- Purpose: locks an air actuator's soft neck into a clip on a therapy glove, and clamps it onto a hard spigot inside.
- Datum: the neck's axis; y away from the skin, x across.
- Neck: 10 mm diameter, soft rubber; an anvil under it reaches up to y = −4.8.
- The clip has two rails, 6 mm long, with outer faces at x = ±5.9 and tops at y = 2.8. Barbs on them reach x = ±6.55, with flat undersides at y = −6.8.
- Cloth lies at y = −9; on some clips a hard sole at y = −9.4.
- 17 mm folds begin 3 mm either side of the centre.
- The actuator's thrust of 14.6 N turns up to 45° here and pushes outward: 2 × 14.6 × sin 22.5° = 11 N.
- It goes on last, from above, by hand, and must come off for repair.
- Sweat and mild soap. 260,000 a year.

Something has to bridge the neck from above and catch both barbs, so the piece is an arch with two hooked legs, moulded in PA6, which flexes without cracking. At 260,000 a year a plain two-part tool matters: it parts across the middle, with 1° of draft on the outside and no slide.

The arch has a 5.05 mm radius and holds the neck down on the anvil. The hooks sit 0.05 mm under the barbs and are square, so the 11 N cannot cam them open. Only spreading the legs frees them.

Each leg is 1.4 mm thick and bends 0.6 mm over about 8.9 mm: 1.5 × 1.4 × 0.6 / 8.9² = 1.6% strain. Below the hooks the inside flares, to lead over the barbs.

The legs end at y = −8.8, 0.2 mm above the cloth. The length is 6 mm, to fit between the folds. Outside it is 16 mm wide, with 6 mm radii on the crown so that it does not snag.

The part in CadQuery (millimetres):

```python
"""Clip yoke."""

import cadquery as cq

CLOTH = 2
NECK_D = 10
STAND_OFF = 11  # neck's axis to the lower of two lapped layers of cloth; the upper one lies at LAP_STAND
LAP_STAND = STAND_OFF - CLOTH
FITTING_W = 16
CLIP_L = 6
RAIL_X = 4.4
RAIL_T = 1.5
RAIL_TOP = 2.8
CATCH = 0.6
CATCH_Y = -6.8
YOKE_TOP, YOKE_R, YOKE_PLAY = 7.2, 6, 0.05
BARB_X = RAIL_X + RAIL_T + CATCH + YOKE_PLAY
DRAFT = 1


def mirrored(half):
    """A whole outline from its right half."""
    return [*half, *[(-x, y) for x, y in half[::-1]]]


length = CLIP_L

low, leg, hook = 0.2 - LAP_STAND, BARB_X + YOKE_PLAY, BARB_X - CATCH
inside = [(leg - 0.1, low - 1), (leg - 0.1, low), (hook, CATCH_Y - 0.7), (hook, CATCH_Y - YOKE_PLAY), (leg, CATCH_Y - YOKE_PLAY), (leg, RAIL_TOP - 0.8),
          (hook, RAIL_TOP + 0.3), (RAIL_X - 1, RAIL_TOP + 0.3)]

part = (
    cq.Workplane("XY")
    .moveTo(-FITTING_W / 2, low)
    .lineTo(FITTING_W / 2, low)
    .lineTo(FITTING_W / 2, YOKE_TOP - YOKE_R)
    .tangentArcPoint((FITTING_W / 2 - YOKE_R, YOKE_TOP), relative=False)
    .lineTo(YOKE_R - FITTING_W / 2, YOKE_TOP)
    .tangentArcPoint((-FITTING_W / 2, YOKE_TOP - YOKE_R), relative=False)
    .close()
    .extrude(length / 2, both=True, taper=DRAFT)
)
rails = cq.Workplane("XY").polyline(mirrored(inside)).close().extrude(length, both=True)
neck = cq.Workplane("XY").circle(NECK_D / 2 + YOKE_PLAY).extrude(length, both=True)

result = part.cut(rails).cut(neck)
```
